- Upright link that carries a steering servo's motion down to the tie bar of a toy car.
- Datum: the tie bar's top face, z up.
- It is held by an adapter with a flat upright face. Two pegs on that face, 3.85 mm across and 3 long, at z = 16.4 and 28.4, are pressed in for good.
- At the bottom it engages a slot in the tie bar, 4.0 mm wide and 3 deep, which runs at right angles to the adapter's face in the straight-ahead position. The axis on which it engages must lie 3 mm from that face.
- It slides along the slot as it swings ±38°, and must not rub on the tie bar's top.
- Up to 15 N sideways at the slot when a wheel is blocked.
- Should match building blocks with 3.8 mm sockets on a 6 mm grid.
- Yearly need: 50,000.

A six-hole beam of the block range does this without a special shape. It is 6 mm thick, so a peg in the middle of its lower end stands 3 mm from the adapter's face, right over the slot. The adapter's pegs go into the second and fourth holes from the top.

The end peg is 3.82 across and 3 long. The beam ends 0.2 above the tie bar, so 2.8 mm of peg stands in the slot, with 0.18 of side play. The upper end has no peg, since nothing meets it there.

At the lower adapter peg, 15 N × 18 mm gives 270 N mm. Even if all of it bent the beam across its thickness, the section through a hole, 73 mm⁴, would see 270 × 3 / 73 = 11 MPa. ABS is enough, and the peg is left solid because it takes the whole push.

The side pegs are those of every beam in the range; the mould parts through them.

CAD program (build123d, mm):

```python
"""Bar 6. The peg on its lower end drives the tie bar.

The beam is drawn lying: +X points down, and the origin, in its middle, stands 19.4 above the tie bar's top.
"""

import functools
from build123d import *

PITCH, THICK, MARGIN = 6, 6, 4.2  # grid, thickness, from the outer holes to the edge
SOCKET, RING = 3.8, 5.6
LARGE_HOLE, LARGE_RING = 6.2, 7.8
RIM_WALL, RECESS = 1, 1
PEG, PEG_LENGTH, PEG_CORE, LEAD_IN = 3.82, 3, 1.4, 0.4  # 0.02 tight, some 20 N a peg; as in all such kits, the moulds are lapped until pegs and sockets hold 0.01
PEG_LAND, PEG_TIP = 2.2, 3.2  # a peg grips over its land, and tapers to its tip
SCALLOP_R, SCALLOP_DEPTH, SCALLOP_BACK = 2.6, 0.6, 3.6
BAR_HOLES = 6
Z = Vector(0, 0, 1)


def row(count):
    """The places of so many holes on the grid, about their middle."""
    return [(k - (count - 1) / 2) * PITCH for k in range(count)]


@functools.cache
def plain_peg(d=PEG):
    """A solid peg along +Z from z = 0."""
    with BuildPart() as peg:
        with BuildSketch(Plane.XZ):
            Polygon((0, -LEAD_IN), (d / 2, -LEAD_IN), (d / 2, PEG_LAND), (PEG_TIP / 2, PEG_LENGTH), (0, PEG_LENGTH), align=None)
        revolve(axis=Axis.Z)
    return peg.part


@functools.cache
def edge_peg(cored, d=PEG):
    """A peg along +Y from the edge at y = 0; the core hole lies along the mould's pull, and lets the peg give."""
    with BuildPart() as peg:
        add(plain_peg(d), rotation=(-90, 0, 0))
        if cored:
            with Locations((0, PEG_LENGTH / 2 - LEAD_IN / 2)):
                Hole(PEG_CORE / 2)
    return peg.part


def block(outline, holes, pegs, large=(), scallops=(), cored=True):
    """A block of that outline: a recessed web, ringed sockets, and pegs and scallops at places on the edges."""
    with BuildSketch() as web:
        add(outline)
        offset(amount=-RIM_WALL, kind=Kind.INTERSECTION)
        if scallops:
            with Locations(*scallops):
                Rectangle(SCALLOP_BACK, MARGIN + RIM_WALL, mode=Mode.SUBTRACT)
    sizes = [([h for h in holes if h not in large], RING, SOCKET), (list(large), LARGE_RING, LARGE_HOLE)]
    with BuildPart() as part:
        extrude(outline, THICK / 2, both=True, dir=Z)
        with Locations(*pegs):
            add(edge_peg(cored))
        for way in (1, -1):
            extrude(web.sketch.moved(Pos(Z=way * THICK / 2)), RECESS, dir=-way * Z, mode=Mode.SUBTRACT)
        for places, ring, _ in sizes:
            if places:
                with Locations(*places):
                    Cylinder(ring / 2, THICK)
        for places, _, bore in sizes:
            if places:
                with Locations(*places):
                    Cylinder(bore / 2, 2 * THICK, mode=Mode.SUBTRACT)
        if scallops:
            with Locations(*[at * Pos(Y=SCALLOP_R - SCALLOP_DEPTH) for at in scallops]):
                Cylinder(SCALLOP_R, 2 * THICK, mode=Mode.SUBTRACT)
    return part.part


rows = 1
columns = BAR_HOLES
large = ()
scalloped = False
cored = False
ends = (1,)

xs, ys = row(columns), row(rows)
length, width = 2 * (xs[-1] + MARGIN), 2 * (ys[-1] + MARGIN)
along = lambda places, way: [Location((x, way * width / 2), 90 - 90 * way) for x in places]
across = lambda places, way: [Location((way * length / 2, y), -90 * way) for y in places]
pegs = along(xs[::2], 1) + along(xs[1::2], -1)
scallops = along(xs[1::2], 1) + along(xs[::2], -1)
if rows == 1:
    pegs += [at for way in ends for at in across(ys, way)]
else:
    pegs += across(ys[::2], 1) + across(ys[1::2], -1)
    scallops += across(ys[1::2], 1) + across(ys[::2], -1)
scallops = [at for at in scallops if all((at.position - Vector(h)).length > PITCH for h in large)]
with BuildSketch() as outline:
    Rectangle(length, width)

result = block(outline.sketch, [(x, y) for x in xs for y in ys], pegs, large, scallops if scalloped else (), cored)
```
